A robot's tool is turned through a shaft that telescopes by 355 mm. Two of these rods carry each half of it, side by side, and each also guides the other half. Datum: the rod's end in its end holder.

- End holder: a blind seat of Ø14.1, 16 deep, where the rod is bonded; a Ø4 pin crosses it 6 from the end.
- Slider at the far end: 28.5 long, bore Ø14.1, flush with the rod's end at 451; an M4 screw crosses it at 431, in the same plane as the pin.
- Between them a plastic bush of Ø14.03 bore slides along the rod.
- Load on one rod in a jam: 29 Nm of twist and an estimated 63 Nm of bending at the holder's mouth.
- The shaft is swung at every pick, so mass counts. No lubricant; it hangs over food.
- 600 a year.

Mass counts, and the rod is both twisted and bent, so this is a tube. With a wall of 1.5 it keeps 62% of a solid rod's stiffness at 38% of its weight.

At the holder's mouth 63 Nm bend it with 63,000 / 167 = 377 MPa, and the twist adds 87 MPa of shear, together about 400 MPa. Annealed stainless tube would yield. Grade 420, hardened and tempered to 30 HRC, bears roughly 700 MPa and does not rust over the food as long as it is kept dry. Salt and chlorinated cleaners would pit it, so it is cleaned without them and wiped dry.

The tube is sawn, faced to 451 and cross drilled in one jig while soft, so both holes lie in one plane. Hardening bows it a little, and centreless grinding would only follow the bow, so the tube is straightened first. The grinding, which the dry bush needs anyway, then brings it to Ø14. It is blackened last.

The hole for the pin is Ø4, a press fit that clocks the rod. The other is Ø4.2 and lets the M4 screw pass. The outer edges are chamfered 0.5, so they do not cut the bush when it is threaded on.

The part in FreeCAD (millimetres):

```python
"""Shaft rod."""

import FreeCAD as App
import Part
from FreeCAD import Vector

ROLL_PIN_D = 4
EDGE = 0.5
HOLDER_L = 20
SLIDER_L = 30
ROD_D = 14
ROD_L = 451
ROD_SCREW_Z = 10
ROD_WALL = 1.5
ROD_SEAT_DEEP = 16
ROD_HOLE_D = 4.2
ROD_PIN_Z = 10

ROD_HOLES = [(ROD_PIN_Z - HOLDER_L + ROD_SEAT_DEEP, ROLL_PIN_D), (ROD_L - SLIDER_L + ROD_SCREW_Z, ROD_HOLE_D)]  # in one plane: z, diameter

rod = Part.makeCylinder(ROD_D / 2, ROD_L)
rod = rod.makeChamfer(EDGE, [e for e in rod.Edges if isinstance(e.Curve, Part.Circle)])
rod = rod.cut(Part.makeCylinder(ROD_D / 2 - ROD_WALL, ROD_L + 2, Vector(0, 0, -1)))
for z, d in ROD_HOLES:
    rod = rod.cut(Part.makeCylinder(d / 2, 2 * ROD_D, Vector(-ROD_D, 0, z), Vector(1, 0, 0)))

result = rod
Part.show(result)
```
